- Closes the top of a robot's cabinet and carries a loaded tray, 202 kg.
- Datum: the top of two rails, 40 wide, centred at y = ±248 mm, and their mid-length. M5 threads in them at x = ±80 and ±240. The rails end at x = ±298, where capped posts of the same height begin.
- Tray: 688 x 470, its underside 88 above the rails; six M5 screws at x = 0 and ±160, y = ±200. They run into three cross bearers, 40 high and 448 long, under the deck.
- Side panels: faces at y = ±235; M4 at x = 0 and ±250, 35 up.
- A trim bar on each end: M4 at y = ±200, 16 up.
- Emergency stops, 22 mm, 63 up: front end (-x) at y = -150, right side (+y) at x = 205.
- 500 a year; visible.

The tray has to stand 88 mm above the rails, and the stops need upright faces. An upside-down box does both. I cut and bend it from 3 mm 5052-H32 and anodise it.

The side walls are at y = ±235, right above the rails, and turn outward into feet that take the eight rail screws. The bearers stiffen the sheet between them, but hang on screws 32 mm from the walls. The sheet carries the load across that strip, which has to be tested with the full load. The feet stop at x = ±290, short of the posts, and the end walls end 7 mm above the posts' caps.

Small ears close the corners without welding. The long sides have 5.4 mm holes for pressed-in M4 nuts, because the panels go on last, when the inside is out of reach. Each stop gets a 22.3 mm hole.

End walls and corners are in reach of hands, so a router breaks their cut edges by 0.3 mm.

CAD program (CadQuery, mm):

```python
"""Deck. The top of the rails, the brief's datum, is at z = 652 here."""

import cadquery as cq

bar = 40
post_x = 318
post_y = 248
post_top = 652
deck_t, deck_half_x, deck_half_y, deck_top, deck_end_low = 3, 344, 235, 740, 659
side_strip_z = 687
end_strip_z = 668
strip_holes, end_holes = (-250, 0, 250), (-200, 200)
deck_holes = (-240, -80, 80, 240)
bearers = (-160, 0, 160)
tray_holes = [(x, y) for x in bearers for y in end_holes]
mushroom_d = 22
mushroom_z = 715
mushroom_front_y = -150
mushroom_right_x = 205
deck_screws = [(x, side * post_y) for x in deck_holes for side in (-1, 1)]
clear = {3: 3.4, 4: 4.5, 5: 5.5, 6: 6.6, 8: 9, 10: 11}
clinch_hole = {3: 4.2, 4: 5.4}

inner_x = post_x - bar / 2

x, y, toe, relief = deck_half_x, deck_half_y, post_y + 14, 2 * deck_t + 1
flat_x, flat_y = x - relief, y - relief
bend = 2 * deck_t  # outer radius of a bend; the inner one is deck_t

# top, long sides and feet
deck = (
    cq.Workplane("YZ")
    .moveTo(0, deck_top)
    .lineTo(y - bend, deck_top)
    .tangentArcPoint((y, deck_top - bend), relative=False)
    .lineTo(y, post_top + bend)
    .tangentArcPoint((y + deck_t, post_top + deck_t), relative=False)
    .lineTo(toe, post_top + deck_t)
    .lineTo(toe, post_top)
    .lineTo(y + deck_t, post_top)
    .tangentArcPoint((y - deck_t, post_top + bend), relative=False)
    .lineTo(y - deck_t, deck_top - bend)
    .tangentArcPoint((y - bend, deck_top - deck_t), relative=False)
    .lineTo(0, deck_top - deck_t)
    .mirrorY()
    .extrude(flat_x, both=True)
)

# the feet stop short of the posts
foot_end = inner_x - 8
deck = deck.cut(
    cq.Workplane("XY", origin=(0, 0, post_top))
    .rarray(x + foot_end, 1, 2, 1)
    .rect(x - foot_end, 2 * toe)
    .extrude(deck_end_low - post_top)
)

# top and ends
ends = (
    cq.Workplane("XZ")
    .moveTo(0, deck_top)
    .lineTo(x - bend, deck_top)
    .tangentArcPoint((x, deck_top - bend), relative=False)
    .lineTo(x, deck_end_low)
    .lineTo(x - deck_t, deck_end_low)
    .lineTo(x - deck_t, deck_top - bend)
    .tangentArcPoint((x - bend, deck_top - deck_t), relative=False)
    .lineTo(0, deck_top - deck_t)
    .mirrorY()
    .extrude(flat_y, both=True)
)
deck = deck.union(ends)

# ears close the corners
ear_plane = cq.Workplane("XY", origin=(0, 0, deck_end_low))
ear_height = deck_top - relief - deck_end_low
deck = deck.union(
    ear_plane.rarray(1, 2 * y - deck_t, 1, 2).rect(2 * x, deck_t).extrude(ear_height)
).union(
    ear_plane.rarray(2 * x - deck_t, 1, 2, 1)
    .rect(deck_t, 2 * (y - deck_t) - 1)
    .extrude(ear_height)
)

deck = (
    deck.cut(
        cq.Workplane("XY", origin=(0, 0, post_top))
        .pushPoints(deck_screws)
        .circle(clear[5] / 2)
        .extrude(deck_t)
    )
    .cut(
        cq.Workplane("XY", origin=(0, 0, deck_top - deck_t))
        .pushPoints(tray_holes)
        .circle(clear[5] / 2)
        .extrude(deck_t)
    )
    .cut(
        cq.Workplane("XZ")
        .pushPoints([(along, side_strip_z) for along in strip_holes])
        .circle(clinch_hole[4] / 2)
        .extrude(y, both=True)
    )
    .cut(
        cq.Workplane("YZ")
        .pushPoints([(along, end_strip_z) for along in end_holes])
        .circle(clear[4] / 2)
        .extrude(x, both=True)
    )
)

# IEC 60947-5-1
mushroom_hole = mushroom_d + 0.3
deck = deck.cut(
    cq.Workplane("YZ")
    .center(mushroom_front_y, mushroom_z)
    .circle(mushroom_hole / 2)
    .extrude(-x)
).cut(
    cq.Workplane("XZ")
    .center(mushroom_right_x, mushroom_z)
    .circle(mushroom_hole / 2)
    .extrude(-y)
)

result = deck
```
